Design the middle body of a 60 mm square servo motor, 20,000 a year. Datum: rear joint face z = 0, front joint face z = 90, +y the cable side.
- A steel stator ring, 54.1 mm across, enters from the front with its rear face at z = 41.5. Parts 52.2 mm across hang behind it. It must stay gripped with everything at 120 °C.
- End pieces have 53.97 mm spigots, 5 long, each with a 1.5 mm O-ring 2.5 from the joint. Their M3 screws sit at (17.2, -26.8) and its quarter turns, with two more at the rear at ±(26.8, -17.2). A 2.5 mm pin at (17.2, 26.8) enters 4.5 from the rear.
- Cable outlets on +y: centres z = 11.5 and 38, M2.5 screws 27.5 apart. Leads need 8 mm openings at x 0, z 9.8 and x 3, z 29.8; an M3 earth screw goes at x -5.5, z 28.2.
- M5 heads, 8.5 mm across, pass along the corners on a 70 mm circle.
- A 22 mm wide name plate lies sunk in the +x or the -x side. IP65.

Outline, corner reliefs and name-plate channels all run the full length, so I extrude 6063-T6, saw it and machine only the ends, fits and holes. Flats 40 mm wide with R5 reliefs clear the M5 heads by 0.4 mm.

The bore is 54 mm, 0.1 under the stator. Heated to 180 °C it grows by 0.2 and the ring drops in. At 120 °C the aluminium has outgrown the steel by 0.06, so 0.04 of grip is left. The ring stands on a ledge bored to 53 mm: the 52.2 mm parts pass with 0.4 to spare, and 0.5 of seat remains.

Both mouths open to 54.8 mm over 1.1 mm, a 20° lead-in that ends before the O-ring's place. The wall is 3 mm at the middle of the flats, 2.4 under the name-plate channels, but thicker toward the flats' ends. There the M2.5 holes, drilled 5.1 deep, stay blind with about 1 mm under them, so they cannot leak. The pin's hole is 2.8 mm, loose enough to key the shield without fighting its spigot.

The model, in CadQuery:

```python
"""Housing."""

import math
import cadquery as cq

FRAME = 60
FLAT = 40  # width of each side between the corner reliefs
RELIEF_R = 5
EDGE_R = 2
COVER_L = 34
SHIELD_T = 3
HOUSING_L = 90
HOUSING_Z = COVER_L + SHIELD_T
FLANGE_Z = HOUSING_Z + HOUSING_L
CHANNEL_W, CHANNEL_FLOOR, CHANNEL_DEPTH = 30, 23, 0.6  # for the name plate, along the two sides next to the outlets
SCREW_X, SCREW_Y = 17.2, 26.8
M3 = 3
M3_CORE = 2.5
FRAME_TAP, FRAME_DRILL = 8.5, 10  # depths
DOWEL_AT = (SCREW_X, SCREW_Y)
DOWEL_HOLE = 2.8
DOWEL_DEPTH = 5.5
BORE = 54
LEAD, LEAD_L = 0.4, 1.1  # 20 degree lead-in
LAND_D, LAND_L = 53, 1.5  # the ledge in the housing that the stator stands on
STATOR_Z = 78.5
BRAKE_Z = 40
BRAKE_SOCKET_H = 6.8
POWER_OUTLET_Z = 75
BRAKE_OUTLET_Z = 48.5
OUTLET_SCREW_X = 27.5 / 2
M25 = 2.5
M25_CORE = 2.05
OUTLET_TAP = 4.4
OUTLET_DRILL = 5.1
BUSH_D = 8
POWER_WINDOW = (3, 66.8)
BRAKE_WINDOW = (0, BRAKE_Z + BRAKE_SOCKET_H)
EARTH_X = -5.5
EARTH_Z = 65.2


def screw_places(side):
    """The four frame screws at the right (1) or left (-1) of the sides."""
    x, y = side * SCREW_X, -SCREW_Y
    return [(x, y), (-y, x), (-x, -y), (y, -x)]


COVER_SCREWS = screw_places(-1)[1::2]


def turned(*corners):
    """A solid of revolution about the z axis from corners (diameter, z)."""
    return cq.Workplane("XZ").polyline([(d / 2, z) for d, z in corners]).close().revolve(360, (0, 0), (0, 1))


def tapped_hole(d, core, tapped, depth):
    """A blind tapped hole that runs from z = 0 downward and ends in the drill's point."""
    return turned((0, 0), (d, 0), (d, -tapped), (core, -tapped), (core, -depth), (0, -depth - 0.18 * core))


def frame_body(length):
    """The outline that housing, shield and cover share: a square with its corners relieved for the mounting screws."""
    return (
        cq.Workplane("XY")
        .rect(FRAME, FLAT)
        .extrude(length)
        .union(cq.Workplane("XY").rect(FLAT, FRAME).extrude(length))
        .edges("|Z")
        .filter(lambda e: math.hypot(e.Center().x, e.Center().y) < FRAME / 2)
        .fillet(RELIEF_R)
        .edges("|Z")
        .filter(lambda e: math.hypot(e.Center().x, e.Center().y) > math.hypot(FRAME, FLAT) / 2 - 0.1)
        .fillet(EDGE_R)
    )


def mouth(face, way, depth):
    """The bore that takes a spigot, with the O-ring's lead-in."""
    return turned(*[(d, face + way * z) for d, z in [(0, 0), (BORE + 2 * LEAD, 0), (BORE, LEAD_L), (BORE, depth), (0, depth)]])


def placed(tool, workplane):
    """The tool at each point of the workplane."""
    return workplane.eachpoint(lambda loc: tool.val().moved(loc), True)


frame_hole, outlet_hole = tapped_hole(M3, M3_CORE, FRAME_TAP, FRAME_DRILL), tapped_hole(M25, M25_CORE, OUTLET_TAP, OUTLET_DRILL)

channel = (
    cq.Workplane("XY")
    .polyline([
        (FRAME / 2, -CHANNEL_W / 2),
        (FRAME / 2, CHANNEL_W / 2),
        (FRAME / 2 - CHANNEL_DEPTH, CHANNEL_FLOOR / 2),
        (FRAME / 2 - CHANNEL_DEPTH, -CHANNEL_FLOOR / 2),
    ])
    .close()
    .extrude(HOUSING_L)
)

housing = (
    frame_body(HOUSING_L)
    .cut(channel)
    .cut(channel.mirror("YZ"))
    .cut(cq.Workplane("XY").circle(LAND_D / 2).extrude(HOUSING_L))
    .cut(mouth(HOUSING_L, -1, FLANGE_Z - STATOR_Z))  # down to the stator's shoulder
    .cut(mouth(0, 1, STATOR_Z - LAND_L - HOUSING_Z))
    .cut(cq.Workplane("XY").pushPoints([DOWEL_AT]).circle(DOWEL_HOLE / 2).extrude(DOWEL_DEPTH))
    .cut(placed(frame_hole, cq.Workplane("XY", origin=(0, 0, HOUSING_L)).pushPoints(screw_places(1))))
    .cut(placed(frame_hole.mirror("XY"), cq.Workplane("XY").pushPoints(screw_places(1) + COVER_SCREWS)))
)

# the +y side, with places as (z, x)
side_plane = cq.Plane(origin=(0, FRAME / 2, -HOUSING_Z), xDir=(0, 0, 1), normal=(0, 1, 0))
outlet_screws = [(z, side * OUTLET_SCREW_X) for z in (POWER_OUTLET_Z, BRAKE_OUTLET_Z) for side in (-1, 1)]
housing = housing.cut(placed(outlet_hole, cq.Workplane(side_plane).pushPoints(outlet_screws)))
for x, z, d in ((*POWER_WINDOW, BUSH_D), (*BRAKE_WINDOW, BUSH_D), (EARTH_X, EARTH_Z, M3)):
    housing = housing.cut(cq.Workplane(side_plane).center(z, x).circle(d / 2).extrude(-8))

result = housing
```
